We need the bladed wheel of a small suction fan for a battery floor robot. It must give at least 400 Pa with the inlet closed.

All distances are in mm, forward from the motor's face on the shaft's axis.

- Shaft: 2.3 across, 12 long, knurled; the front 7 has a flat 0.85 from the axis.
- Motor boss: 10 across, up to 2. Two screw heads reach 3.9, within radius 10.5.
- Front ring: fixed to the blades' front edges at 13.1. Its eye is 26.8 across, and its lip, 54.6 across inside, fits round the blades' tips.
- Inlet nozzle: 24 bore, ends at 13.6.
- Casing: 57.5 across at its narrowest.
- Speed: 12,000 rpm, counter-clockwise seen from the motor; torque up to 12 mN m. Fine dust passes the filter.

Volume: 100,000 a year.

Pressure follows tip speed. At 55 mm and 12,000 rpm the rim runs at 34.6 m/s, and half ρu² is about 700 Pa, enough to lose a good part and still make 400.

Nine blades, 7 mm high and 1.3 mm thick at the disc, start at the edge of the nozzle's bore and curve backward by 44° to the rim. Backward blades keep the motor's load down when the inlet is free. They stand on a disc 1.4 mm thick, whose back clears the screw heads by 0.8 mm.

I mould it in PA6, which is tough and welds well to a ring of its own kind. The spin stress is near ρu² = 1140 x 34.6² = 1.4 MPa, so strength is no issue.

The 2.27 mm bore presses over 9.3 mm of the shaft, and a moulded flat meets the shaft's own, so torque does not rest on the press fit alone. The hub's nose is closed and rounded to part the incoming air.

CAD program (build123d, mm):

```python
"""Impeller. z runs backward, toward the motor, whose face lies at z = 16.8."""

import math
from build123d import *

THIN = 1.8
DRAFT = 0.6
GRIP = 0.03
FAN_MOTOR = (27.7, 32.6, 10, 2, 16, 2.5, 2.3, 12)
FLAT_AT, FLAT_L = 0.85, 7  # the flat on the fan motor's shaft
FAN_DEPTH = 15
IMPELLER_D, BLADES, BLADE_Z = 55, 9, (3.7, 10.7)


def polar(r, angle, about=(0, 0)):
    return about[0] + r * math.cos(math.radians(angle)), about[1] + r * math.sin(math.radians(angle))


def oblong(x0, x1, y0, y1, r=0):
    with BuildSketch() as sketch:
        with Locations(((x0 + x1) / 2, (y0 + y1) / 2)):
            if r:
                RectangleRounded(abs(x1 - x0), abs(y1 - y0), r)
            else:
                Rectangle(abs(x1 - x0), abs(y1 - y0))
    return sketch.sketch


def outline(*corners):
    """A polygon; a third number rounds that corner."""
    with BuildSketch() as sketch:
        Polygon(*[c[:2] for c in corners], align=None)
        for x, y, r in (c for c in corners if len(c) == 3):
            fillet(sketch.vertices().sort_by_distance((x, y, 0))[0], r)
    return sketch.sketch


def drafted(sketch, z0, z1, draft=DRAFT, on=Plane.XY):
    """The sketch (or several) extruded from z0 to z1; it narrows toward z1."""
    faces = [f for s in (sketch if isinstance(sketch, list) else [sketch]) for f in s.faces()]
    solids = extrude(faces, abs(z1 - z0), taper=draft, mode=Mode.PRIVATE).solids()
    return [on.location * Pos(0, 0, z0) * (s if s.center().Z * (z1 - z0) > 0 else s.mirror(Plane.XY)) for s in solids]


def prism(sketch, z0, z1, draft=DRAFT, mode=Mode.ADD, on=Plane.XY):
    add(drafted(sketch, z0, z1, draft, on), mode=mode)


def pegs(places, d, z0, z1, draft=DRAFT, on=Plane.XY):
    """Round posts of diameter d at z0 that narrow toward z1."""
    high, tip = abs(z1 - z0), d / 2 - abs(z1 - z0) * math.tan(math.radians(draft))
    planes = [Plane((x, y, z0), x_dir=(0.6, 0.8, 0), z_dir=(0, 0, z1 - z0)) for x, y in places]
    return [on.location * (Solid.make_cone(d / 2, tip, high, p) if draft else Solid.make_cylinder(d / 2, high, p)) for p in planes]


def holes(places, d, z0, z1, draft=0, on=Plane.XY):
    add(pegs(places, d, z0, z1, draft, on), mode=Mode.SUBTRACT)


def lead_ins(places, d, z, way, size=0.3):
    """Chamfers the mouths of holes that run from z along way."""
    holes(places, d + 2 * size, z, z + way * (size + 0.1), 45)


def spun(profile, at=(0, 0), start=0, arc=360):
    """A profile of (radius, z) revolved about an upright axis."""
    return Pos(*at) * Rot(0, 0, start) * revolve(Plane.XZ * profile, Axis.Z, arc, mode=Mode.PRIVATE).solid()


def turned(*corners, mode=Mode.ADD):
    add(spun(outline(*corners)), mode=mode)


r, (low, high), tip = IMPELLER_D / 2, BLADE_Z, FAN_DEPTH + THIN - FAN_MOTOR[7]
with BuildSketch() as blade:
    SlotArc(Edge.make_three_point_arc(polar(12.5, 0), polar(20, -26), polar(r - 0.9, -44)), 1.3)
with BuildPart() as impeller:
    turned((0, low), (2.4, low, 1), (3.2, high, 1.5), (r, high), (r, high + 1.4), (3.1, high + 1.4), (3, high + 3.4), (0, high + 3.4))
    with PolarLocations(0, BLADES):
        add(drafted(blade.sketch, high, low, 1))
    holes([(0, 0)], FAN_MOTOR[6] - GRIP, tip, high + 4)
    prism(oblong(FLAT_AT, 1.5, -1, 1), tip, tip + FLAT_L - 0.5, 0)
    lead_ins([(0, 0)], FAN_MOTOR[6], high + 3.4, -1)

result = impeller.part
```
